- The part is the bottom of a round tray on a welding robot's stand, where the slack of a 45 mm hose and cable bundle lies.
- Datum: the stand's axis; angles run anticlockwise from the front, seen from above.
- A 250 mm square column passes through. Its foot plate (500 mm square) and top plate (330 mm square) are already on when the tray arrives.
- Two upright angle pieces join the tray to the column. Their inner faces are 125 mm ahead of the axis and 127 mm to each side.
- An upright rim, inside radius 295 mm, runs round all but the rear 76°.
- The bundle comes up from the ground over the part's rear edge at −142°. It is held from −128° to 22°, its centre on a 252 mm radius, and must not creep there when the robot pulls. Beyond 22° its slack lies loose in the tray, to about 120° in the pose drawn, and then rises to the robot. When the robot turns far anticlockwise, the slack reaches out over the other rear edge, at 142°.
- Load: up to 14 kg of hoses. Spatter falls in.
- 1,500 a year.

A closed ring can't pass the plates at the column's ends, so the floor is a horseshoe. It slides on from the front through a rear opening 254 mm wide that then flares to 38° on each side, where the rim stops. Front and sides of the opening follow the inner faces of the two angle pieces.

The outside radius is 295 mm, so the floor drops inside the rim and the two are welded along the corner. 5052 aluminium, 3 mm thick, welds well and keeps the tray light enough to hold up while it is screwed on. The outline is flat, so laser cutting does everything in one pass. But it leaves the edges sharp. The bundle bends up over the one at −142°, and its loose slack drags over the one at 142° as the robot turns; bare, both would chafe its sleeve. So each of these two edges gets push-on trim for 3 mm sheet over its whole 89 mm: EPDM rubber on a steel core, which spatter can scorch but not melt. It goes on once the tray is round the column, and before the hoses are laid. Its back, 3 mm thick, stands 2.4 mm into the 254 mm opening at each corner, and the column leaves only 2 mm there as the tray slides on.

Three pairs of slots take ties at −128°, −55° and 22°. They lie on radii of 230 and 274 mm, right at the edges of the bundle, so a tie pulls it straight down. Each slot is 12 × 4 mm, long way along the bundle.

The model, in OpenSCAD:

```openscad
// Tray floor.

$fn = 96;

COLUMN = 250;
TRAY_R = 298;
TRAY_T = 3;
TRAY_GAP = 38;  // half of the opening behind the column, degrees; its two edges get push-on trim once the tray is on the column
TRAY_TIES = [-128, -55, 22];  // angles of the slots for the bundle's ties
TRAY_SLOTS = [230, 274];  // radii of the slots for the bundle's ties
TRAY_PLAY = 2;  // on each side of the column, for its tolerance and paint; shims chosen at assembly fill it
TRAY_HALF = COLUMN / 2 + TRAY_PLAY;

function polar(radius, angle) = [radius * cos(angle), radius * sin(angle)];

TRAY_OPENING = [
    [COLUMN / 2, -TRAY_HALF],
    [COLUMN / 2, TRAY_HALF],
    [-TRAY_HALF / tan(TRAY_GAP), TRAY_HALF],
    polar(2 * TRAY_R, 180 - TRAY_GAP),
    polar(2 * TRAY_R, 180 + TRAY_GAP),
    [-TRAY_HALF / tan(TRAY_GAP), -TRAY_HALF]
];

module slot(length, width) {
    hull()
        for (side = [-1, 1])
            translate([0, side * (length - width) / 2])
                circle(d = width);
}

linear_extrude(TRAY_T)
    difference() {
        circle(TRAY_R - TRAY_T, $fn = 360);
        polygon(TRAY_OPENING);
        for (angle = TRAY_TIES, r = TRAY_SLOTS)
            rotate(angle)
                translate([r, 0])
                    slot(12, 4);
    }
```
